This part joins a walking robot's torso frame to its pelvis and carries the battery, a box 107 mm wide that slides in over it from behind; 100 are needed a year. With x from the robot's middle and y to the rear of the hip axis, it lies on the pelvis (which ends at y = -74.5) over M5 threads at x = ±71, y = -104 and -83, and x = ±96, y = -85, and it holds two ribs at x = ±60, y = -115 and 5, and two upright side braces at x = ±60, y = -100, -76 and -14, all with M5 threads in their lower edges. Two M4 cap screw heads, 7 mm across and 4 mm high, stand on the pelvis at x = ±22.5, y = -86, and the plate must clear them. The frame brings down a 10 kg payload, indoors and with frequent falls, while the legs swing past, so from y = -55 back it must stay within x = ±70, from y = 12 within ±58, and at its tail (y = 80) within ±54.

Everything here but the countersinks lies in one plane, so I cut a flat plate of 6061 by laser, countersink ten of its holes from below, then tumble and anodise it.

The ribs and braces are screwed on from below. Three of their five feet on each side lie over the pelvis, so those heads must be flush. A sunk M5 head is about 3 mm deep, which leaves 2 mm of a 5 mm plate under it. The braces stand on edge along both sides and stiffen the overhang as far as the rear rib; behind that the plate carries only the battery, so it needn't be thicker.

Two windows, 84 mm wide and 80 and 74 mm long, save about 170 g. The battery still rests on the rims beside them and on the 12 mm web between them. The front window also clears the two M4 heads on the pelvis, which end 1 mm below the battery. The plate is widest over the pelvis, to reach the outer screws. It narrows to ±66 beside the frame, steps in to ±56 behind the rear rib and tapers to ±52, clear of the legs.

CAD program (CadQuery, mm):

```python
"""Floor."""

import cadquery as cq


def both(points):
    """The places, and their mirror images across x = 0."""
    return [(s * p[0], *p[1:]) for p in points for s in (1, -1)]


CLEAR = {2.5: 2.9, 3: 3.4, 4: 4.5, 5: 5.5, 6: 6.6}
FLOOR_T, FLOOR_X, FLOOR_Y, FLOOR_SCREWS = 5, 66, (-123, 78), both([(71, -104), (71, -83), (96, -85)])
FLOOR_STEP, FLOOR_TAIL = (56, 11), 52  # behind the rear rib the floor steps in, for the knee drive's plug, and narrows on, for a thigh at its rear stop
RIB_Y = (-115, 5)
POST_X = (54, 66)
BRACE_FEET_Y = (-100, -76, -14)


def mirrored(half):
    """The corners of a symmetric outline from those of its right half, which run upward."""
    return [*half, *((-p[0], *p[1:]) for p in reversed(half))]


def oblong(x0, x1, y0, y1, r):
    return (
        cq.Workplane("XY")
        .center((x0 + x1) / 2, (y0 + y1) / 2)
        .rect(x1 - x0, y1 - y0)
        .extrude(FLOOR_T)
        .edges("|Z")
        .fillet(r)
    )


def at_step(edge):
    """Whether an upright edge stands in the inner corner of the step."""
    return abs(abs(edge.Center().x) - FLOOR_STEP[0]) < 0.01


FOOT_X = sum(POST_X) / 2
RIB_FEET, BRACE_FEET = (both([(FOOT_X, y) for y in ys]) for ys in (RIB_Y, BRACE_FEET_Y))

floor = (
    cq.Workplane("XY")
    .polyline(mirrored([
        (FLOOR_X + 22, FLOOR_Y[0]),
        (104, -105),
        (104, -76),
        (FLOOR_X, -62),
        (FLOOR_X, FLOOR_STEP[1]),
        FLOOR_STEP,
        (FLOOR_TAIL, FLOOR_Y[1]),
    ]))
    .close()
    .extrude(FLOOR_T)
)
floor = floor.edges("|Z").filter(lambda e: not at_step(e)).fillet(5)
floor = floor.edges("|Z").filter(at_step).fillet(4)

for y0, y1 in ((-100, -20), (-8, 66)):
    floor = floor.cut(oblong(-42, 42, y0, y1, 10))

floor = floor.cut(cq.Workplane("XY").pushPoints(FLOOR_SCREWS).circle(CLEAR[5] / 2).extrude(FLOOR_T))

# countersunk from below; the "back" plane looks down, with y kept and x reversed
floor = (
    floor.copyWorkplane(cq.Workplane("back"))
    .pushPoints([*RIB_FEET, *BRACE_FEET])
    .cskHole(CLEAR[5], 2 * 1.12 * 5, 90)
)

result = floor
```
